Please design the wheel hub for a small racing robot, 1,000 a year. Take the gearbox's front face as zero, outboard positive.

The gearbox is a 16 mm round can reaching inboard from zero. Its 3 mm shaft stands out 7.8 mm; the outer 6.3 mm has a flat that leaves 2.5 mm. The robot's body plate ends at −15 mm and must not be touched.

A soft tyre, 19 mm wide with a 22 mm bore, is to sit with its middle at about −2 mm, stretched by 1 mm in diameter. It must not creep off sideways.

The motor gives up to 46 N·mm in both directions, and the wheel carries up to 14 N. The hub must come off again for repairs. Nothing may reach beyond +20.5 mm, the robot's width limit.

The tyre's middle lies inboard of the gearbox face, so the hub has to swallow the gearbox. It is a spool of 6061-T6, turned from bar, with a hollow 19 mm wide and 14.5 mm deep. That leaves 1.5 mm round the can and 0.5 mm in front of its face.

The spool is 23 mm long, from −14 to +9 mm, so it clears the body plate by 1 mm. The tyre's seat is 23 mm in diameter, which leaves a 2 mm wall over the hollow. Flanges of 26.5 mm, 20 mm apart, keep the 19 mm tyre from creeping off.

The solid end has a 3 mm bore and a radial M4 thread at +4 mm, which puts a set screw fully on the shaft's flat. The screw passes the torque and lets the hub come off. Its hole opens in the tyre's seat, so the tyre must be rolled back to reach it. The rims are chamfered 0.3 mm.

The model, in OpenSCAD:

```openscad
// Hub. z = 0 is the open end; the set screw comes from +x.

$fn = 96;

SHAFT_D = 3;
HUB_L = 23;
HUB_D = 23;
FLANGE_D = 26.5;
FLANGE_T = 1.5;
HUB_CHAMFER = 0.3;
HOLLOW_D = 19;  // the gearbox reaches into it
HOLLOW_L = 14.5;
FACE_HOLES = 6;
FACE_HOLE_D = 3;
FACE_HOLE_L = 2.5;
FACE_PCD = 14;
SET_D = 4;
SET_Z = 18;
SET_DRILL = 3.3;
SET_OVERRUN = 1.2;

rim = FLANGE_D / 2;
seat = HUB_D / 2;
eps = 0.01;

// A blind hole from z = 0 down, ending in the drill's 118 degree point.
module drilled(d, depth) {
    rotate_extrude()
        polygon([[0, eps], [0, -depth - 0.3 * d], [d / 2, -depth], [d / 2, eps]]);
}

module hub() {
    c = HUB_CHAMFER;
    rotate_extrude()
        polygon([
            [HOLLOW_D / 2, 0],
            [rim - c, 0], [rim, c],
            [rim, FLANGE_T - c], [rim - c, FLANGE_T],
            [seat, FLANGE_T], [seat, HUB_L - FLANGE_T],
            [rim - c, HUB_L - FLANGE_T], [rim, HUB_L - FLANGE_T + c],
            [rim, HUB_L - c], [rim - c, HUB_L],
            [SHAFT_D / 2, HUB_L], [SHAFT_D / 2, HOLLOW_L],
            [HOLLOW_D / 2, HOLLOW_L],
        ]);
}

module face_holes() {
    for (i = [0 : FACE_HOLES - 1])
        rotate([0, 0, (i + 0.5) * 360 / FACE_HOLES])
            translate([FACE_PCD / 2, 0, HUB_L])
                drilled(FACE_HOLE_D, FACE_HOLE_L);
}

module set_screw() {
    translate([0, 0, SET_Z])
        rotate([0, 90, 0])
            cylinder(d = SET_D, h = seat + eps);
}

module set_drill() {
    translate([seat, 0, SET_Z])
        rotate([0, 90, 0])
            drilled(SET_DRILL, seat + SET_OVERRUN);
}

difference() {
    hub();
    face_holes();
    set_screw();
    set_drill();
}
```
